Millimetres. Datum: shoulder axis at mid-body; x outward, u forward; the arm splits level through the axis.
- Job: lower half of a posable toy arm, closed from below.
- Body: 16.3 bearing hole through a wall at x 33.2 to 35.0. The arm must turn in it and not pull out. Rubber ring, 14 bore × 2 cord, at x 24.1.
- Upper half: 2.3 screws with 4.4 heads at (56.5, 0) and (75, 15.4); its bosses, 4.6 across, reach 1 into this half.
- Hand: neck 15.2 × 12.2, centred x 75.8; flange 8.4 wide, 14.2 high, u 31.9 to 33.5.
- Lamp: 3 mm LED, flange at u 29.8, facing the hand; two 0.8 leads run to the body.
- Underside shows a 12.4 disc at (73.5, −1.6) and a 13.2 × 23.2 oval at (74.8, 17.6).
- Load: 90 N pull on arm or hand.
- 100,000 a year.

Half of every joint is in this piece: half the journal, half the wrist, half the lamp's seat. All of them open at the split, so hand, lamp and leads are laid in and closed over without any snap.

The journal is 16 mm across with a 10.8 mm bore for the leads. Its 22 mm flange lies behind the body's wall and keeps the arm in, and a groove beyond it takes the rubber ring. A 90 N pull on the hand, 42 mm from the bearing, bends the closed tube to about 12 MPa, well within ABS. The flat end wall that joins the journal to the shoulder cap is harder pressed, so it is 3.5 mm thick. It spans from radius 8 to 14.6 mm, and the same pull, 40 mm away, bends it as a plate. At 1.8 mm, like the other walls, it would see at least 0.94 × 3600 / (14.6 × 1.8²) = 72 MPa, where ABS yields at about 40. At 3.5 mm the same sum gives 19 MPa, or 26 if the cap lets the wall's rim tilt freely (1.27 in place of 0.94). The added thickness lies inside the cap, clear of the leads and the screw's well. It cools slowest and may sink a little, mostly on the face that the body hides. The upper half holds the other half of this wall, and its designer is asked for the same 3.5 mm.

At the wrist a wall 1.9 mm thick stands in front of the hand's flange. A rib behind it grips the LED's flange in a groove.

The screws go up through 4.9 mm wells, with the heads sunk to 2.8 mm from the split. Disc and oval are moulded on, because nothing on the underside asks for a separate trim. The walls are otherwise 1.8 mm.

The model, in FreeCAD:

```python
"""Left arm bottom. Origin at the brief's datum, z up; forward (u) is -y."""

import math
import FreeCAD as App
import Part
from FreeCAD import Vector

WALL = 1.8
DRAFT = 1.0
DEEP_DRAFT = 0.6  # long bosses and bores
PLAY = 0.2
CLEAR_D = 2.5
BOSS_D, WELL_D, WELL_TUBE_D = 4.8, 4.9, 7.3
NEST, WELL_FLOOR = 1.0, 2.8  # a boss nests in the other half; the screw head bears this far from the parting
SOCKET_X = 35
SPIGOT_R, SPIGOT_BORE_R, SPIGOT_LONG = 8, 5.4, 13.8
SPIGOT_FLANGE_R, SPIGOT_FLANGE = 11, (2.4, 5.4)
RING_BORE = 14
RING_AT = 11.1
RING_GROOVE_W = 2.6
SPIGOT_SHOULDER_X = SOCKET_X + PLAY
SPIGOT_WALL = 3.5  # the end wall between journal and shoulder cap, which a pull on the hand bends as a plate
FOREARM_ROWS = [(-13.6, 66, 80, 2, 3), (-12.8, 64.2, 81.8, 7.2, 3.6), (-10.8, 62.9, 83.2, 10.6, 4.2), (-7, 62.2, 84.2, 12.2, 4.6),
                (2, 62, 84.8, 12.8, 4.8),
                (14, 62.7, 85.2, 12.4, 4.8), (26, 64.4, 85.4, 10.8, 4.8), (39, 66.6, 85.4, 8.4, 4.8)]
CUFF, WRIST, WRIST_X = 32.8, 35.6, 75.8
SHOULDER_CAP = [(SPIGOT_SHOULDER_X + 0.3, 16.4), (43.5, 15.4, "arc"), (49.4, 11.6), (49.8, 12.6), (51.4, 12.6), (52.4, 8.8), (66, 8.8)]  # (x, radius)
DISC_AT, DISC_R = (73.5, -1.6, 12.2), 6.2  # x, forward, height of its seat
OVAL_AT, OVAL_HALF, OVAL_TILT = (74.8, 17.6, 11.3), (6.6, 11.6), 6
OVAL_H, OVAL_BEVEL, OVAL_GROOVES, OVAL_GROOVE_PITCH = (0.9, 2.7), 1.7, 3, 4.5
ARM_SCREWS = [(56.5, 0), (75, -15.4)]
MITTEN_NECK, MITTEN_FLANGE = (7.6, 6.1), (31.9, 33.5)
HAND_LAMP = 29.8


def slope(degrees):
    return math.tan(math.radians(degrees))


def outline(points, place):
    """A closed wire of lines and arcs."""
    spots = [place(*p[:2]) for p in points]
    edges, count = [], len(points)
    for k in range(count):
        if len(points[k]) == 3:
            continue
        if len(points[(k + 1) % count]) == 3:
            edges.append(Part.Arc(spots[k], spots[(k + 1) % count], spots[(k + 2) % count]).toShape())
        else:
            edges.append(Part.makeLine(spots[k], spots[(k + 1) % count]))
    return Part.Wire(edges)


def brick(x0, x1, y0, y1, z0, z1, draft):
    """A block from z0 down to z1, widening by the draft."""
    grow = (z0 - z1) * slope(draft)
    wedge = Part.makeWedge(x0, -z0, y0, y0 - grow, x0 - grow, x1, -z1, y1, y1 + grow, x1 + grow)
    return wedge.rotated(Vector(0, 0, 0), Vector(1, 0, 0), -90)


def rod(at, d, start, end, draft=0):
    """A round pin or hole going down from the parting, d across at start; it widens by the draft."""
    long = end - start
    if draft:
        pin = Part.makeCone(d / 2, d / 2 + long * slope(draft), long)
    else:
        pin = Part.makeCylinder(d / 2, long)
    pin.Placement = App.Placement(Vector(at[0], at[1], -start), App.Rotation(Vector(1, 0, 0), 180))
    return pin


def turned(points, origin, axis):
    """A solid of revolution from (place along the axis, radius)."""
    profile = outline(points, lambda a, r: origin + axis * a + Vector(0, 0, r))
    return Part.Face(profile).revolve(origin, axis, 360)


def spline(points, first, last):
    """The smooth cubic through the points at even parameters, with the given end derivatives."""
    end = len(points) - 1
    rates = [first] + [Vector(0, 0, 0)] * (end - 1) + [last]
    for _ in range(40):
        for k in range(1, end):
            rates[k] = ((points[k + 1] - points[k - 1]) * 3 - rates[k - 1] - rates[k + 1]) * 0.25
    poles = [points[0], points[0] + first * (1 / 3)]
    for k in range(1, end):
        bend = (points[k + 1] - points[k]) * 6 - rates[k] * 4 - rates[k + 1] * 2
        poles.append(points[k] - bend * (1 / 6))
    poles += [points[-1] - last * (1 / 3), points[-1]]
    curve = Part.BSplineCurve()
    curve.buildFromPolesMultsKnots(poles, [4] + [1] * (end - 1) + [4], [float(k) for k in range(end + 1)], False, 3)
    return curve.toShape()


def arch(place, a0, a1, apex, depth, n, past=1):
    """One closed section of a sculpted half: from a0 over the apex to a1, with fullness n and draft at both feet."""
    fine, steps = [], 200
    for k in range(steps + 1):
        t = math.pi * k / steps
        foot = a0 if 2 * k < steps else a1
        rise = abs(math.sin(t)) ** (2 / n) if 0 < k < steps else 0
        reach = abs(foot - apex) - slope(1.5) * ((depth + past) * rise - past)
        fine.append(place(apex + math.copysign(reach, foot - apex) * abs(math.cos(t)) ** (2 / n), (depth + past) * rise - past))
    run = [0]
    for a, b in zip(fine, fine[1:]):
        run.append(run[-1] + (b - a).Length)
    points, i = [fine[0]], 0
    for k in range(1, 14):
        s = run[-1] * k / 14
        while run[i + 1] <= s:
            i += 1
        points.append(fine[i] + (fine[i + 1] - fine[i]) * ((s - run[i]) / (run[i + 1] - run[i])))
    points.append(fine[-1])
    ways = [(place(math.copysign(slope(1.5), a1 - a0), way) - place(0, 0)) * (run[-1] / 14) for way in (1, -1)]
    return Part.Wire([spline(points, *ways), Part.makeLine(points[-1], points[0])])


def even(rows, count):
    """Rows at even steps, on curves that pass through the given ones and never overshoot them."""
    steps = [math.hypot(b[0] - a[0], max(abs(v - u) for u, v in zip(a[1:], b[1:]))) for a, b in zip(rows, rows[1:])]
    rates = [[(v - u) / h for u, v in zip(a, b)] for a, b, h in zip(rows, rows[1:], steps)]
    slopes = [rates[0], *([2 * p * q / (p + q) if p * q > 0 else 0 for p, q in zip(a, b)] for a, b in zip(rates, rates[1:])), rates[-1]]
    out = []
    for i in range(count):
        s, k = i * sum(steps) / (count - 1), 0
        while k < len(steps) - 1 and s > steps[k]:
            s, k = s - steps[k], k + 1
        t, h = s / steps[k], steps[k]
        out.append([(1 + 2 * t) * (1 - t) ** 2 * a + t * (1 - t) ** 2 * h * p + t * t * (3 - 2 * t) * b + t * t * (t - 1) * h * q
                    for a, b, p, q in zip(rows[k], rows[k + 1], slopes[k], slopes[k + 1])])
    return out


def well_tubes(spots, deep):
    """What a screw joint adds inside the half that the screws are put through."""
    return [rod(at, WELL_TUBE_D, -NEST, deep, DEEP_DRAFT) for at in spots]


def wells(spots, deep):
    return [rod(at, WELL_D, WELL_FLOOR, deep, DEEP_DRAFT) for at in spots]


def finish_wells(shape, spots, deep):
    for hole in wells(spots, deep):
        shape = shape.cut(hole)
    for at in spots:
        shape = shape.cut(rod(at, BOSS_D, -1, NEST))
    for at in spots:
        shape = shape.cut(rod(at, CLEAR_D, 0, WELL_FLOOR + 1))
    return shape


def spigot_outline():
    """(distance inward, radius) from the shoulder to the tip."""
    f0, f1 = SPIGOT_FLANGE
    g0, g1, root = RING_AT - RING_GROOVE_W / 2, RING_AT + RING_GROOVE_W / 2, RING_BORE / 2
    return [(0, SPIGOT_R), (f0, SPIGOT_R), (f0 + 0.1, SPIGOT_FLANGE_R), (f1 - 0.1, SPIGOT_FLANGE_R), (f1, SPIGOT_R),
            (g0 - 0.05, SPIGOT_R), (g0, root),
            (g1, root), (g1 + 0.05, SPIGOT_R), (SPIGOT_LONG - 0.5, SPIGOT_R), (SPIGOT_LONG, SPIGOT_R - 0.5)]


def forearm_form(wall=0):
    """The lower half of the forearm, reaching 1 past the parting; wall moves its surface inward."""
    rear, sections = FOREARM_ROWS[0][0], []
    for u, x0, x1, high, n in even(FOREARM_ROWS, 22):
        y = -(u + wall * min(u, 0) / rear)
        depth = high - wall * min(high / 9, 1)
        sections.append(arch(lambda a, d: Vector(a, y, -d), x0 + wall, x1 - wall, (x0 + x1) / 2, depth, n))
    return Part.makeLoft(sections, True, False, False, 8)


def ahead_of(u):
    """All that lies ahead of u, behind a face that is drafted from the arm's parting."""
    points = [(-u - 5 * slope(DRAFT), 5), (-u + 20 * slope(DRAFT), -20), (-80, -20), (-80, 5)]
    return Part.Face(outline(points, lambda y, z: Vector(50, y, z))).extrude(Vector(50, 0, 0))


def shoulder_form(wall=0):
    """Spigot, cap, collar and upper arm; with wall, the room inside them."""
    if wall:
        x = SPIGOT_SHOULDER_X + SPIGOT_WALL
        points = [(10, 0), (10, SPIGOT_BORE_R), (x, SPIGOT_BORE_R), (x + 0.3, 16.4 - wall), (43, 15.5 - wall, "arc"), (48.2, 11.9 - wall),
                  (51, 8.8 - wall), (68, 8.8 - wall), (68, 0)]
    else:
        points = [(SPIGOT_SHOULDER_X - SPIGOT_LONG, 0), *((SPIGOT_SHOULDER_X - s, r) for s, r in spigot_outline()[::-1]), *SHOULDER_CAP,
                  (SHOULDER_CAP[-1][0], 0)]
    return turned(points, Vector(0, 0, 0), Vector(1, 0, 0))


def disc_seat():
    x, u, z = DISC_AT
    return App.Placement(Vector(x, -u, -z), App.Rotation(Vector(0, 1, 0), 180))


def oval_seat():
    x, u, z = OVAL_AT
    return App.Placement(Vector(x, -u, -z), App.Rotation(Vector(1, 0, 0), -OVAL_TILT) * App.Rotation(Vector(0, 1, 0), 180))


def disc_form():
    points = [(0, 0), (DISC_R, 0), (DISC_R, 1), (DISC_R - 2, 2.4), (2, 2.4), (1.4, 1.7), (0, 1.7)]
    profile = outline(points, lambda r, z: Vector(r, 0, z))
    return Part.Face(profile).revolve(Vector(0, 0, 0), Vector(0, 0, 1), 360)


def ellipse(a, b, z):
    return Part.Wire([Part.Ellipse(Vector(0, b, z), Vector(-a, 0, z), Vector(0, 0, z)).toShape()])


def oval_form():
    """A boss with a bevelled rim, and grooves across its top."""
    (a, b), (rim, top) = OVAL_HALF, OVAL_H
    oval = Part.Face(ellipse(a, b, 0)).extrude(Vector(0, 0, rim))
    bevel = Part.makeLoft([ellipse(a - less, b - less, z) for z, less in ((rim, 0.1), (top, OVAL_BEVEL))], True)
    oval = oval.fuse(bevel).removeSplitter()
    for k in range(OVAL_GROOVES):
        groove = Part.makeBox(2 * a, 1.5, 1.5, Vector(-a, -0.75, -0.75))
        groove = groove.rotated(Vector(0, 0, 0), Vector(1, 0, 0), 45)
        oval = oval.cut(groove.translated(Vector(0, (k - (OVAL_GROOVES - 1) / 2) * OVAL_GROOVE_PITCH, top)))
    return oval


def wrist_opening():
    half, high = MITTEN_NECK
    start = MITTEN_FLANGE[1] - 1
    profile = outline(rounded_oblong(half + 0.1, high + 0.1, 4.4), lambda x, z: Vector(WRIST_X + x, -start, z))
    return Part.Face(profile).extrude(Vector(0, start - 70, 0))


def rounded_oblong(half, high, r):
    """Drafted from its middle line both ways."""
    c, top = r * (1 - math.sqrt(0.5)), half - 0.15
    quarter = [(half, 0), (top, high - r), (top - c, high - c, "arc"), (top - r, high)]
    upper = quarter + [(-p[0], *p[1:]) for p in quarter[::-1]]
    return upper + [(p[0], -p[1], *p[2:]) for p in upper[-2:0:-1]]


def lamp_seat():
    """The hand lamp's flange lies in a groove of this rib"""
    return turned([(-6, 0), (-6, 1.6), (-0.1, 1.6), (-0.1, 2), (1.1, 2), (1.1, 1.55), (4, 1.55), (4, 0)],
                  Vector(WRIST_X, -HAND_LAMP, 0), Vector(0, -1, 0))


def arm_half():
    room = forearm_form(WALL).cut(ahead_of(MITTEN_FLANGE[1] + 0.2))
    room = room.fuse(shoulder_form(WALL)).removeSplitter()
    room = room.cut(brick(WRIST_X - 3.4, WRIST_X + 3.4, -HAND_LAMP - 1.9, 1 - HAND_LAMP, 1, -15, DEEP_DRAFT))
    for tube in well_tubes(ARM_SCREWS, 20):
        room = room.cut(tube)

    arm = forearm_form().cut(ahead_of(CUFF))
    arm = arm.fuse(forearm_form(0.5).cut(ahead_of(WRIST))).removeSplitter()
    arm = arm.fuse(shoulder_form()).removeSplitter()
    arm = arm.common(Part.makeBox(600, 600, 300, Vector(-300, -300, -300)))
    arm = arm.cut(room)
    return arm.cut(wrist_opening()).cut(lamp_seat())


sunk = App.Placement(Vector(0, 0, -0.3), App.Rotation())
disc = disc_form()
disc.Placement = disc_seat() * sunk
oval = oval_form()
oval.Placement = oval_seat() * sunk

arm = arm_half()
arm = arm.fuse(disc).removeSplitter()
arm = arm.fuse(oval).removeSplitter()
arm = finish_wells(arm, ARM_SCREWS, 20)

result = arm.removeSplitter()
Part.show(result)
```
